Two propeller cages stand side by side on a camera drone. Half-way up, between each cage's two propellers, a guard must keep walls off the blades and steady the cages against each other.

Datum: midway between the motor axes, which stand at x = ±110.5, y = 0; +y points away from the body.

- Propellers: 88.9 mm radius round each axis, above and below the guard.
- Standoffs, 5 mm across with M3 threads: at 96.5 mm from the right axis, every 40 degrees from -55 to 145 degrees, measured from +x. They come alternately from below and above. The left side mirrors this.
- The body closes only the middle of the rest of each circle, from about 190 to 255 degrees round the right axis; a flat wall can't reach the gaps beside it. An aerial fills the gap between the cages at y below 0.
- Load: an estimated 5 N up or down at a standoff, plus knocks from outside.
- Lightness matters, and one face points down in the weather.
- Quantity: 100 a year.

One piece guards both cages: two arcs, open toward the body, with a brace between them. I rout it from 2 mm 7075-T6, since its high yield stress helps against knocks.

Each arc is 6 mm wide, from 93.5 to 99.5 mm radius, so it clears the blades by 4.6 mm, and by 4.1 mm at the eyes on its ends, even if they flex up or down to its level. The brace has two bars, one near y = 55 and a 7 mm one along the outer edge. With a window between them they form a frame, which resists the cages moving fore and aft against each other. Both bars stay well clear of the aerial.

Channels 4.4 mm wide and 1.2 mm deep run under arcs and bars and save about 12 g. They face down to drain, and stop short of the twelve 3.2 mm screw holes. Round eyes of 3.5 mm radius finish the arcs' ends.

CAD program (build123d, mm):

```python
"""Guard. Middle tier of two cages with the brace between them, drawn with its channelled underside up; the motors stand on the x axis."""

import math
from build123d import *

MOTOR_X = 110.5
RING_OUT = 99.5
RING_IN = 93.5
BAND_R = (RING_OUT + RING_IN) / 2
STANDOFF_ANGLES = (80, 160, 240)  # to both sides of the direction toward the body, which is 225 degrees from +x at the right axis
GUARD_T, GUARD_EYE, BRACE_W = 2, 3.5, 7
CHANNEL_W, CHANNEL_ROOF, CHANNEL_STOP = 4.4, 0.8, 3.5  # in a band the centres of their round ends lie so many degrees short of each screw hole
BRACE_CHANNELS = (25, 73)
M3_HOLE = 3.2


def polar(r, angle, x=0, y=0):
    return x + r * math.cos(math.radians(angle)), y + r * math.sin(math.radians(angle))


def corners_of(sketch):
    """The vertices at which an open sketch's outline is not smooth."""
    found = []
    for vertex in sketch.vertices():
        ways = [edge.tangent_at(end) for edge in sketch.edges() for end in (0, 1) if (edge.position_at(end) - Vector(vertex)).length < 1e-5]
        if len(ways) == 2 and abs(ways[0].dot(ways[1])) < 0.9999:
            found.append(vertex)
    return found


def bar(a, b, width, mode=Mode.ADD):
    """A round-ended bar or slot between two centres, in the open sketch."""
    SlotCenterPoint((Vector(a) + Vector(b)) / 2, b, width, mode=mode)


def holes(points, d):
    with Locations(*points):
        Circle(d / 2, mode=Mode.SUBTRACT)


def heading(a, b):
    return math.degrees(math.atan2(b[1] - a[1], b[0] - a[0]))


def band_channels(lands, x=0):
    """A channel from each solid land of a band to the next, in the open sketch."""
    angles = sorted(set(lands))
    for start, end in zip(angles, angles[1:]):
        with BuildLine(mode=Mode.PRIVATE):
            arc = CenterArc((x, 0), BAND_R, start + CHANNEL_STOP, end - start - 2 * CHANNEL_STOP)
        SlotArc(arc, CHANNEL_W)


eyes = [polar(BAND_R, 225 + side * angle, MOTOR_X) for angle in STANDOFF_ANGLES for side in (-1, 1)]
inner, outer = eyes[0], eyes[1]
band = RING_OUT - RING_IN
with BuildPart() as guard:
    with BuildSketch() as plan:
        Polygon((0, inner[1] - band / 2), (MOTOR_X, inner[1] - band / 2), (MOTOR_X, RING_OUT), (0, RING_OUT), align=None)
        with Locations((MOTOR_X, 0)):
            Circle(RING_OUT)
            Circle(RING_IN, mode=Mode.SUBTRACT)
        Polygon((MOTOR_X, 0), inner, (inner[0], inner[1] - band / 2), (0, inner[1] - band / 2), (0, -2 * RING_OUT),
                polar(2 * RING_OUT, 225 + STANDOFF_ANGLES[0], MOTOR_X), align=None, mode=Mode.SUBTRACT)
        with Locations(inner, outer):
            Circle(GUARD_EYE)
        mirror(about=Plane.YZ)
        fillet(corners_of(plan), 2)
        with BuildSketch(mode=Mode.SUBTRACT) as window:
            with Locations((0, inner[1] + band / 2)):
                Rectangle(2 * MOTOR_X, RING_OUT - BRACE_W - inner[1] - band / 2, align=(Align.CENTER, Align.MIN))
            holes([(-MOTOR_X, 0), (MOTOR_X, 0)], 2 * RING_OUT)
            fillet(window.vertices().group_by(Axis.Y)[-1], 10)
            fillet(corners_of(window), 6)
        holes([(side * x, y) for x, y in eyes for side in (-1, 1)], M3_HOLE)
    extrude(amount=GUARD_T)
    with BuildSketch(Plane.XY.offset(GUARD_T)):
        band_channels([round(heading((MOTOR_X, 0), eye)) for eye in eyes], MOTOR_X)
        mirror(about=Plane.YZ)
        for x, y in zip(BRACE_CHANNELS, (inner[1], RING_OUT - BRACE_W / 2)):
            bar((-x, y), (x, y), CHANNEL_W)
    extrude(amount=CHANNEL_ROOF - GUARD_T, mode=Mode.SUBTRACT)

result = guard.part
```
